This plate hangs a stepper motor and an idler gear under a printer's deck. Origin: the motor's axis at its mounting face. x runs outward, to the printer's left and away from the motor body; y rearward; z up. These axes are left-handed.

The motor is a NEMA 17: 42 square, 22 pilot, M3 holes 31 apart (use two, diagonally), 233 g. The idler turns on a 5 mm stud whose 3.5 mm tail is riveted into the plate at y −24.2, z 4.1; its gear runs at x 5 to 10.5, between the motor's pinion and the platen's gear, whose axis is at y −32.3, z 34.4. The gears are module 0.8, with 17 teeth on the motor, 44 on the idler and 34 on the platen. The deck's underside is at z 38.7. Two M3 screws come down through it at x 11, y −10.8 and 3.2, and two 3 mm pegs hang 2.5 from it at x 11, y −3.8 and 10.2. The base's floor has a socket at x 1, about 2.8 x 25 and 7 deep, its bottom at z −37.

Teeth push with 9 N. Both gear meshes must be right without adjustment. 50,000 a year.

The meshes decide the layout. Motor pilot and stud hole are punched in the same blank, so the 24.55 between them comes from the tool. The pegs place the plate, and with it the idler, under the deck. No one sets anything.

I stamp it from 2 mm galvanised DX51D. The web stands against the motor's face. Its top is bent outward at an inner radius of 2 into a flange 30 wide, flat under the deck.

Two millimetres is a short thread for M3, so collars 1.3 high are drawn at the two screws, which gives 3.3 of thread and saves loose nuts.

Hung from the flange alone, the motor's weight could swing the web about the bend. A tab 24 wide therefore runs down into the socket in the base and stops 0.5 above its bottom, so it steadies the plate without lifting the deck.

Holes are 22.1 for the pilot, 3.2 for the motor's screws, 3.55 for the stud and 3.1 for the pegs.

The model, in CadQuery:

```python
"""Motor plate, in the printer's coordinates: x runs to its right, y rearward, z up.

The brief's origin lies at (MOTOR_X, MOTOR_Y, MOTOR_Z), and its x runs the other way.
"""

from math import cos, radians, sin, sqrt
import cadquery as cq

WALL = 2.2
UNDER = 2
DECK = 82
FLOOR = UNDER + WALL
SOFFIT = DECK - WALL
CLEAR = 3.2
PLATEN_Y = -94
PLATEN_Z = 75.5
MODULE = 0.8
MOTOR_TEETH = 17
IDLER_TEETH = 44
GEAR_TEETH = 34
MESH_PLAY = 0.15
IDLER_WAY = -75  # from the platen, in degrees from +y
MOTOR_WAY = IDLER_WAY + 180 - 14 * 360 / IDLER_TEETH


def mesh(y, z, teeth, way):
    """The (y, z) of a gear that meshes with the one at y, z, for their sum of teeth."""
    reach = MODULE * teeth / 2 + MESH_PLAY
    return y + reach * cos(radians(way)), z + reach * sin(radians(way))


IDLER = IDLER_Y, IDLER_Z = mesh(PLATEN_Y, PLATEN_Z, GEAR_TEETH + IDLER_TEETH, IDLER_WAY)
MOTOR = MOTOR_Y, MOTOR_Z = mesh(IDLER_Y, IDLER_Z, IDLER_TEETH + MOTOR_TEETH, MOTOR_WAY)
MOTOR_X = -64.5
MOTOR_PILOT = 22
MOTOR_HOLES = [(15.5, 15.5), (-15.5, -15.5)]
PLATE_T, NECK_Y, PLATE_SCREWS, COLLAR_H = 2, (-77, -47), [(-75.5, -72.5), (-75.5, -58.5)], 1.3
PLATE_PEGS, PLATE_PEG = [(x, y + 7) for x, y in PLATE_SCREWS], 3
TAB_W = 24
TAB_Z = FLOOR + 0.5
STUD_TAIL = 3.5

PLATE_TOP, PLATE_EDGE = SOFFIT - 2 * PLATE_T, -81
# (y, z) or (y, z, corner radius)
PLATE_WEB = [(NECK_Y[1], PLATE_TOP), (NECK_Y[0], PLATE_TOP), (NECK_Y[0], 60, 3), (IDLER_Y - 7, IDLER_Z + 6, 4), (IDLER_Y - 7, IDLER_Z - 6, 4),
             (MOTOR_Y - 21, MOTOR_Z - 21, 4), (MOTOR_Y - TAB_W / 2, MOTOR_Z - 21, 2), (MOTOR_Y - TAB_W / 2, TAB_Z, 3), (MOTOR_Y + TAB_W / 2, TAB_Z, 3),
             (MOTOR_Y + TAB_W / 2, MOTOR_Z - 21, 2), (MOTOR_Y + 21, MOTOR_Z - 21, 4), (MOTOR_Y + 21, MOTOR_Z + 21, 4), (NECK_Y[1], MOTOR_Z + 21, 2)]
MOTOR_SCREWS = [(MOTOR_Y + y, MOTOR_Z + z) for y, z in MOTOR_HOLES]

bend = MOTOR_X - 2 * PLATE_T
neck = NECK_Y[1] - NECK_Y[0]

web = (
    cq.Workplane("YZ", origin=(MOTOR_X - PLATE_T, 0, 0))
    .polyline([p[:2] for p in PLATE_WEB])
    .close()
    .extrude(PLATE_T)
)
for y, z, r in (p for p in PLATE_WEB if len(p) > 2):
    web = web.edges(cq.selectors.NearestToPointSelector((MOTOR_X - PLATE_T / 2, y, z))).fillet(r)

c = sqrt(0.5)
elbow = (
    cq.Workplane("XZ", origin=(bend, NECK_Y[0], PLATE_TOP))
    .moveTo(PLATE_T, 0)
    .lineTo(2 * PLATE_T, 0)
    .threePointArc((2 * PLATE_T * c, 2 * PLATE_T * c), (0, 2 * PLATE_T))
    .lineTo(0, PLATE_T)
    .threePointArc((PLATE_T * c, PLATE_T * c), (PLATE_T, 0))
    .close()
    .extrude(-neck)
)

top = (
    cq.Workplane("XY", origin=(PLATE_EDGE, NECK_Y[0], SOFFIT - PLATE_T))
    .box(bend - PLATE_EDGE, neck, PLATE_T, centered=False)
    .edges("|Z and <X")
    .fillet(2)
)

collars = (
    cq.Workplane("XY", origin=(0, 0, SOFFIT - PLATE_T))
    .pushPoints(PLATE_SCREWS)
    .circle((3 + PLATE_T) / 2)
    .extrude(-COLLAR_H)
)

top_holes = (
    cq.Workplane("XY", origin=(0, 0, PLATE_TOP))
    .pushPoints(PLATE_SCREWS)
    .circle(3 / 2)  # M3
    .pushPoints(PLATE_PEGS)
    .circle((PLATE_PEG + 0.1) / 2)
    .extrude(SOFFIT - PLATE_TOP)
)

web_holes = (
    cq.Workplane("YZ", origin=(bend, 0, 0))
    .pushPoints([MOTOR])
    .circle((MOTOR_PILOT + 0.1) / 2)  # NEMA 17
    .pushPoints(MOTOR_SCREWS)
    .circle(CLEAR / 2)
    .pushPoints([IDLER])
    .circle((STUD_TAIL + 0.05) / 2)
    .extrude(MOTOR_X - bend)
)

result = web.union(elbow).union(top).union(collars).cut(top_holes).cut(web_holes)
```
